Holds the foot of a spray mast's post against the side of a sprayer's frame rail. Datum: the middle of the rail's outer face; x outward, y along the rail, z up.

- The post is a round tube of 22 mm. It stands upright with its axis at x 25.
- A separate cap presses the post from the outer side. Cap and saddle must never touch, so that the post is always gripped.
- Four M5 screws pass cap, saddle and rail wall at y ±16.5, z ±11.5.
- The rail is 40 mm high, and its edges are rounded to 3 mm.
- A branch may pull the mast with 60 N in any direction, 735 mm above the datum.
- Wet, with fertiliser about.
- 1,000 a year.

The shape is the same all the way up: a block with a half-round groove. So I extrude it in 6063, saw it to length and drill it, and no post seat has to be bored.

The section is 46 mm wide and runs from the rail's face to 0.5 mm short of the post's axis. With the cap held back as far, a 1 mm gap remains and the screws always squeeze the post. There are 14 mm of solid metal behind the post, and 2.75 mm between groove and screw hole.

Height gives the grip on a leaning post. The pull makes 60 × 735 = 44 N m. Over 42 mm of a 22 mm tube the edge pressure is about 7 MPa, harmless to both. With an outward pull, the saddle tips on the lower end of the rail's flat face, 17 mm below the datum and 28.5 mm below the upper screws. The pull acts 735 + 17 = 752 mm above that end, so each upper screw sees 60 × 752 / (2 × 28.5), some 790 N, little for an M5.

The part in build123d (millimetres):

```python
"""Post saddle."""

from build123d import *

SIDES = (1, -1)
CLEAR = {3: 3.4, 4: 4.5, 5: 5.5, 6: 6.6, 8: 9}
RAIL = 40
RAIL_X = 135
RAIL_OUT = RAIL_X + RAIL / 2
POST_X = 180
POST_D = 22
SADDLE_W = 46
SADDLE_H = 42
SADDLE_BOLTS = (16.5, 11.5)
CLAMP_GAP = 1
CUT = Mode.SUBTRACT


def outline(points, radius=0):
    """A polygon with rounded corners."""
    with BuildSketch() as sketch:
        with BuildLine():
            Polyline(*points, close=True)
        make_face()
        if radius:
            fillet(sketch.vertices(), radius)
    face = sketch.sketch.face()
    return face if face.normal_at().Z > 0 else -face


def grid(dx, dy, about=(0, 0)):
    return [(about[0] + sx * dx, about[1] + sy * dy) for sy in SIDES for sx in SIDES]


def saddle_section():
    """The post's axis is at the origin, the rail's face on the -x side."""
    back = RAIL_OUT - POST_X
    with BuildSketch() as section:
        add(outline([(back, -SADDLE_W / 2), (-CLAMP_GAP / 2, -SADDLE_W / 2), (-CLAMP_GAP / 2, SADDLE_W / 2), (back, SADDLE_W / 2)], 1.5))
        Circle(POST_D / 2, mode=CUT)
    return section.sketch.face()


section = saddle_section()

with BuildPart() as clamp:
    extrude(section, SADDLE_H / 2, dir=(0, 0, 1), both=True)
    with Locations(Plane.YZ), Locations(*grid(*SADDLE_BOLTS)):
        Hole(CLEAR[5] / 2)

result = clamp.part
```
